Where two removable covers of an inspection drone meet end to end, their upright flanges leave a 1 mm gap that rain could enter. Please design the seal for it.

Heights are from the flat rim on which both covers stand, widths from the centre line. The flanges' inner edge rises at ±70.8 mm to a height of 33, then runs through (±64.8, 41) and (±38, 49) and straight across. Outside, the covers end at ±75.5 mm at the sides and 56 mm up at the flat top; nothing may stand out there, since air rushes past the sides. Below, the seal must meet a foam gasket on the rim whose top, in this gap, is 1.5 mm up.

Spray from outside, IP43. One per aircraft, 40 a year.

The gap is an arch that is open at the bottom, so the seal is an upside-down U in one piece, without joints at its corners.

Its legs are 4 mm wide, from the flange's inner edge at 70.8 mm out to 74.8 mm. That leaves 0.7 mm to the outside, so the squeezed foam stays out of the airstream. The top edge is 53 mm up, 3 mm below the covers' flat top. The feet reach down to 1 mm above the rim, so they press 0.5 mm into the rim's gasket. Feet that stopped at 1.5 mm would only touch it, and a leg cut or stuck on 0.2 mm short would let rain in under its foot. Here such a leg still presses 0.3 mm deep.

Closed-cell foam 1.5 mm thick closes a 1 mm gap with a third of squeeze. Laser cutting from adhesive sheet gives the shape directly, and the adhesive holds it to one cover.

The part in build123d (millimetres):

```python
"""Rear seal, lying flat on z = 0. x is the width from the centre line; y is the height above the rim plus 172, so the rim lies at y = PART_Z."""

import math
from build123d import *

PITCH = 328
CORNER_X, MIDDLE_X = 184, 192
CORNER_BORE, MIDDLE_BORE = 305, 292
FLAT_X = 41
FLAT_Z = 228
FLAT_REAR = 88
DUCTS = {
    "front": (CORNER_X, -PITCH, CORNER_BORE, (4, 5, 7, 11, 20, 12, 14, 14, 6, 4, 4, 4)),
    "middle": (MIDDLE_X, 0, MIDDLE_BORE, (4, 5, 7, 9, 9, 8, 5, 8, 9, 8, 6, 5)),
    "rear": (CORNER_X, PITCH, CORNER_BORE, (4, 4, 4, 4, 5, 12, 14, 14, 12, 9, 7, 5)),
}
PART_Z = 172
SEAL_T = 1.5
SEAL_GAP = 1  # the foam's thickness when squeezed
ARCH_W = 4
CUT = Mode.SUBTRACT


def both_sides(half):
    return [*half, *[(-x, y) for x, y in half[::-1]]]


UP = (0, 0, 1)


def arch(y, inset, foot=PART_Z - 5):
    """The outline of a cover's open end, a little inside the skin; its x and y are the aircraft's x and z."""
    x, centre, bore, _ = DUCTS["front" if y < 0 else "middle"]
    half, top = x - math.sqrt(bore ** 2 / 4 - (y - centre) ** 2) - 0.7 - inset, FLAT_Z - 3 - inset
    return Face(Wire.make_polygon(both_sides([(half, foot), (half, top - 16), (half - 6, top - 8), (FLAT_X - 1 - inset / 2, top)])))


y = FLAT_REAR

with BuildPart() as seal:
    with BuildSketch():
        add(arch(y, 0, PART_Z + SEAL_GAP))  # the feet press into the rim's gasket
        add(arch(y, ARCH_W), mode=CUT)
    extrude(amount=SEAL_T, dir=UP)

result = seal.part
```
